Eight M6 cap screws hold a robot's aluminium forearm to a steel tube. Their seats lie deep inside the casting, where only a long 13 mm drill reaches, so each seat is the cone that a 118° drill point leaves. A washer has to carry the screw's flat head there.
- Seat: 13 mm hole ending in a 118° cone, with a 6.6 mm screw hole through its middle.
- Screw: head 10 mm across, tightened to 9.5 kN.
- Casting: A356-T6, which yields at 180 MPa.
- The washer is passed down the 13 mm hole.
- Eight a robot, 6,400 a year.

On a flat seat the bare head would press 9.5 kN on 44 mm², or about 215 MPa, and sink into the casting. The washer's underside is a cone that matches the drill point, from 7.6 to 12.6 mm across. Its projected area is 79 mm², which brings the pressure down to 120 MPa.

At 12.6 mm it passes the 13 mm hole with 0.2 mm all round. The bore is 6.6 mm, like the screw hole. The flat top stands 2 mm above the level where the seat's cone begins, so the steel is 3.6 mm deep near the bore and does not dish under the head.

It is turned from quenched and tempered 42CrMo4 bar, since the head itself still presses 215 MPa on the top. It is left bare, so no coating adds thickness to the cone.

CAD program (build123d, mm):

```python
"""Cone washer."""

import math
from collections import namedtuple
from build123d import *

Cut = namedtuple("Cut", "name kind up at depth where d cored", defaults=(0, 0))
Round = namedtuple("Round", "u v r")


def polar(radius, angle, about=(0, 0)):
    return about[0] + radius * math.cos(math.radians(angle)), about[1] + radius * math.sin(math.radians(angle))


def pitch_circle(d, count, first=0.0, about=(0, 0)):
    return [polar(d / 2, first + 360 * k / count, about) for k in range(count)]


CLEAR = {3: 3.4, 4: 4.5, 5: 5.5, 6: 6.6, 8: 9, 10: 11, 12: 12.5, 14: 15.5, 16: 17.5}
DRILL_POINT = 0.6  # slope of a 118 degree point
FOREARM = 648
BARREL_FRONT = -271
ROOT_X = FOREARM + BARREL_FRONT - 2
ROOT_WALL = 15
ROOT_BOLTS = pitch_circle(82, 8, 22.5)
ROOT_HEADS, CONE_WASHER_T, WAY_CAP = ROOT_X - ROOT_WALL + 2, 2, (13, 4.5)
ROOT_SEATS = Cut("root screw seats", "blind drill", "-X", ROOT_HEADS - 3, 3, ROOT_BOLTS, WAY_CAP[0])
CONE_WASHER_OUT = [*[(r, DRILL_POINT * (r - ROOT_SEATS.d / 2)) for r in (3.8, 6.3)], (6.3, CONE_WASHER_T)]
CONE_WASHER_IN = [(CLEAR[6] / 2, CONE_WASHER_T), (CLEAR[6] / 2, CONE_WASHER_OUT[0][1])]


def spot(up, level, u=0.0, v=0.0):
    """The point at that level of the axis named in up, with u and v on the two other axes."""
    return Vector({"X": (level, u, v), "Y": (u, level, v), "Z": (u, v, level)}[up[-1]])


def way(up):
    return spot(up, -1 if up[0] == "-" else 1)


def seat(up, level, u=0.0, v=0.0):
    """A place whose z points along up."""
    return Plane(spot(up, level, u, v), x_dir=spot(up, 0, 1, 0), z_dir=way(up)).location


def headings(circles):
    """The direction of the tangent from each circle to the next; a hollow curve has a negative radius."""
    return [math.atan2(b[1] - a[1], b[0] - a[0]) - math.asin((b[2] - a[2]) / math.dist(a[:2], b[:2])) for a, b in zip(circles, circles[1:] + circles[:1])]


def arcs(nodes, inset=0.0):
    """An outline as (start, middle, end, signed radius) for each node; straight lines join them."""
    if len(nodes) == 1:
        u, v, r = nodes[0]
        return [(*[polar(r - inset, a + k, (u, v)) for k in (0, 90, 180)], r - inset) for a in (0, 180)]
    heads, out = headings([n if isinstance(n, Round) else (n[0], n[1], 0) for n in nodes]), []
    for node, before, after in zip(nodes, heads[-1:] + heads, heads):
        u, v, r = node
        turn = (after - before) % math.tau
        if not isinstance(node, Round):
            turn = math.remainder(turn, math.tau)
            r = math.copysign(r, turn)
            u, v = polar(r / math.cos(turn / 2), math.degrees(before + turn / 2) + 90, (u, v))
        out.append((*[polar(r - inset, math.degrees(before + turn * f) - 90, (u, v)) for f in (0, 0.5, 1)], r - inset))
    return out


def outline(nodes, up="Z", level=0.0, inset=0.0):
    if len(nodes) == 1:
        return Wire.make_circle(nodes[0].r - inset, Plane(seat(up[-1], level, *nodes[0][:2])))
    parts, edges = arcs(nodes, inset), []
    for (*points, r), following in zip(parts, parts[1:] + parts[:1]):
        if r:
            edges.append(Edge.make_three_point_arc(*[spot(up, level, *p) for p in points]))
        edges.append(Edge.make_line(spot(up, level, *points[2]), spot(up, level, *following[0])))
    return Wire(edges)


def sketch(nodes, up="Z", level=0.0, inset=0.0):
    return Face(outline(nodes, up, level, inset))


def profile(points):
    """The half section of a round piece, from (radius, z) or (radius, z, fillet)."""
    return sketch([(*p, 0)[:3] for p in points], "Y")


with BuildPart() as washer:
    revolve(profile(CONE_WASHER_OUT + CONE_WASHER_IN), Axis.Z)

result = washer.part
```
